- A visible ring that closes the gap between a toy robot's body and its base, round the wheels.
- Datum: floor under the robot's middle; x right, y forward, z up; mm.
- Above: the shells' hem, inside radius 41.6. It is at z 20 at y 0 and falls 0.7° from there toward front and rear. At each side it widens into a wheel arch of radius 21.3 about y 0, z 23.4, flat at x ±44.2, which the ring continues downward. In front the hem has a round notch, 16.4 across, centred at z 19.5, for an ornament.
- Below: the base, radius 40.4 at z 7.5, with a lip of radius 38.85 that stands 1.3 higher. Screws between base and shells clamp the ring.
- Wheels: 34 across, 5 wide, at x ±32, y 4, z 17.
- Side trims: already in place when the ring comes up from below. Their backs are at x ±44.35, each with an upright T-rib at y 0, z 6.6 to 14.4: neck 1.9, head 5.4 wide, 2.3 behind the trim.
- It drives over 1 mm steps and falls from 0.7 m.
- Yearly need: 150,000.

Base and shells clamp the ring, so it needs no screws, only features that locate it. Six thin ribs rise inside the hem at radius 41.4, 0.2 mm clear of it, and keep the visible seam in line. The base's lip centres the lower edge.

At the sides the bowl grows into arches that hide the wheels. They reach down to 2.1 mm above the floor, which clears a 1 mm step. The wheel opening ends at x ±35.6, 1.1 mm outside the tyre. Its corners have a radius of 3 mm. If they were square, the two front ones would lie 41.04 from the middle at z 7.5, where the ring's outside radius is 41.0, so they would cut through the lower edge and leave a knife edge. The radius leaves 1 mm of wall there, and still clears the tyre by 0.8 mm.

Each T-rib enters a slot, 2.2 mm wide at its foot, that is open at the top, because the band comes up from below. The slot's edges lean 3.5°, so that the mould's halves shut on each other without scraping.

ABS, injection moulded, with walls of about 1.8 mm. The front buckle is moulded on and fills the notch in the hem. If it were solid, it would be 3.6 mm thick in its middle, twice the wall, and its visible face would sink. So it is hollowed from behind, 12 mm across, which leaves 1.8 mm behind its face; the hollow is an undercut, so the mould needs a lifter there.

CAD program (build123d, mm):

```python
"""Lower band."""

import math
from build123d import *

WALL = 1.8
DRAFT = 0.7
GAP = 0.2
CORNER_R, SHUT_LEAN = WALL / 2, 3.5
X, Y, Z = Vector(1, 0, 0), Vector(0, 1, 0), Vector(0, 0, 1)
SIDES = (-1, 1)
BELL = [(43.4, 12), (43.3, 25), (42.6, 34), (41, 43), (38.8, 53), (36.5, 63), (34.5, 73), (33.5, 84)]
HEM_Z = 20
ARCH_Z = 23.4
ARCH_R = 21.3
ARCH_X = 44.2
BUCKLE_Z, BUCKLE_R, BUCKLE_Y = 19.5, 8, 46.3
TRIM_PLAY = 0.15
TRIM_RIB = (-16.8, -9)
TAB_NECK = 1.9
BAND = [(41, 7.5), (43, 11.3), (44.2, 15.5), (44.7, 20.5)]
ARCH_CORNERS = [(39, s * 19, 13) for s in SIDES]  # a spot on each rounded corner between bowl and arch
BAND_RIBS = (28, 140, 170)  # degrees from the front
WHEEL_W = 5
TRACK = 64
WHEEL_WAY = (-17, 20.1)


def tan(angle):
    return math.tan(math.radians(angle))


def at_x(x):
    return Plane((x, 0, 0), x_dir=Y, z_dir=X)


def at_y(y):
    return Plane((0, y, 0), x_dir=X, z_dir=-Y)


def at_z(z):
    return Plane((0, 0, z))


def block(x0, x1, y0, y1, z0, z1):
    return Solid.make_box(abs(x1 - x0), abs(y1 - y0), abs(z1 - z0), Plane((min(x0, x1), min(y0, y1), min(z0, z1))))


def both(*shapes):
    return [*shapes, *(s.mirror(Plane.YZ) for s in shapes)]


def rounded(shape, *spots, r=CORNER_R):
    """The shape with the corners rounded that pass these spots, on both sides."""
    return shape.fillet(r, [shape.edges().sort_by(lambda edge: edge.distance_to((s * x, y, z)))[0] for x, y, z in spots for s in SIDES])


def rect(u0, u1, v0, v1, r=0):
    return [(u0, v0, r), (u1, v0, r), (u1, v1, r), (u0, v1, r)]


def outline(corners, grow=0.0):
    """A wire through corners (u, v, radius), listed anticlockwise, moved outward by grow."""
    edges, ends = [], []
    for before, here, after in zip(corners[-1:] + corners[:-1], corners, corners[1:] + corners[:1]):
        p = Vector(*here[:2])
        a, b = (p - Vector(*before[:2])).normalized(), (Vector(*after[:2]) - p).normalized()
        turn = math.atan2(a.cross(b).Z, a.dot(b))
        out = (a + b).cross(Z).normalized()
        p += out * grow / math.cos(turn / 2)
        r = here[2] and max(here[2] + math.copysign(1, turn) * grow, 0.1)
        leg = r * abs(math.tan(turn / 2))
        ends.append((p - a * leg, p - out * math.copysign(r / math.cos(turn / 2) - r, turn), p + b * leg, r))
    for (start, middle, end, r), following in zip(ends, ends[1:] + ends[:1]):
        edges += ([Edge.make_three_point_arc(start, middle, end)] if r else []) + [Edge.make_line(end, following[0])]
    return Wire(edges)


def prism(plane, start, end, shape, grow=0.0, draft=0.0, wire=outline):
    """The outline swept from plane(start) to plane(end), widening by the draft."""
    first = plane(start).location * wire(shape, grow)
    if not draft:
        return Solid.extrude(Face(first), plane(end).origin - plane(start).origin)
    return Solid.make_loft([first, plane(end).location * wire(shape, grow + abs(end - start) * tan(draft))], ruled=True)


def spun(edges, axis=Axis.Z):
    return Solid.revolve(Face(Wire(edges)), 360, axis)


def lines(*points):
    return [Edge.make_line(a, b) for a, b in zip(points, points[1:])]


def turned(profile):
    """A ring or disc about z from its section (radius, z, corner radius)."""
    return Solid.revolve(Face(at_y(0).location * outline(profile)), 360, Axis.Z)


def hem_z(y):
    return HEM_Z - abs(y) * tan(DRAFT)


def arch(d, side):
    return Solid.make_cylinder(ARCH_R - d, 100, Plane((-50, 0, ARCH_Z), x_dir=-Z, z_dir=X))


def band_skin(d):
    curve = Edge.make_spline([Vector(0, r - 1.08 * d, z) for r, z in BAND])
    top = curve @ 1 + Vector(0, 0.25, 10)
    bowl = spun([curve, *lines(curve @ 1, top, (0, 0, top.Z), (0, 0, BAND[0][1]), curve @ 0)])
    return (bowl + arch(d, 1)) & prism(at_z, HEM_Z + 12, 0, rect(-ARCH_X, ARCH_X, -60, 60), 0.05 - d, -DRAFT)


def under_hem():
    return prism(at_x, -70, 70, [(-70, -20, 0), (70, -20, 0), (70, hem_z(70), 0), (0, HEM_Z, 0), (-70, hem_z(70), 0)])


def wheel_way():
    half = (TRACK + WHEEL_W) / 2 + 1.1
    return prism(at_z, 1, HEM_Z + 2, rect(-half, half, *WHEEL_WAY, 3), draft=1)  # rounded, so that the front corners spare the lower edge


def trim_slots():
    """Open at the top, and flared there, for the trims' ribs."""
    half, foot = TAB_NECK / 2 + TRIM_PLAY, ARCH_Z + TRIM_RIB[0] - GAP
    wide = half + (HEM_Z - 1 - foot) * tan(SHUT_LEAN)
    side = [(half, foot, 0), (wide, HEM_Z - 1, 0), (wide + 1, HEM_Z + 1, 0)]
    return both(prism(at_x, 41, 46, side + [(-y, z, r) for y, z, r in side[::-1]]))


def band_ribs():
    """They rise inside the shells' hem and keep the seam in line."""
    inside = BELL[0][0] - WALL - GAP
    hem = turned([(inside, HEM_Z - 0.8, 0), (50, HEM_Z - 0.8, 0), (50, HEM_Z + 3, 0), (inside - 0.9, HEM_Z + 3, 0), (inside, HEM_Z + 1, 0)])
    rib = prism(at_z, HEM_Z + 1.9, 9, rect(-0.5, 0.5, inside - 1.5, 46), draft=0.6)
    return both(*((Rot(0, 0, angle) * rib & band_skin(WALL / 2)) - hem for angle in BAND_RIBS))


with BuildPart() as band:
    add(rounded(band_skin(0) & under_hem(), *ARCH_CORNERS))
    buckle = turned([(0, 0, 0), (BUCKLE_R, 0, 0), (BUCKLE_R - 0.1, 4.3, 1.6), (3.5, 5.3, 10), (0, 5.3, 0)])
    buckle_place = Plane((0, BUCKLE_Y - 5.3, BUCKLE_Z), x_dir=-Z, z_dir=Y).location
    add(buckle_place * buckle)
    add(rounded(band_skin(WALL) & block(-60, 60, -60, 60, 0, BUCKLE_Z + BUCKLE_R + 1), (ARCH_X - WALL, 0, ARCH_Z - ARCH_R + WALL)), mode=Mode.SUBTRACT)
    # The buckle is hollowed from behind, by a lifter, so that its face doesn't sink
    hollow = turned([(0, 0, 0), (6.1, 0, 0), (6, 4.7 - WALL, CORNER_R), (3.3, 5.3 - WALL, 8), (0, 5.3 - WALL, 0)])
    add(buckle_place * hollow, mode=Mode.SUBTRACT)
    add(band_ribs())
    add([wheel_way(), *trim_slots()], mode=Mode.SUBTRACT)

result = band.part
```
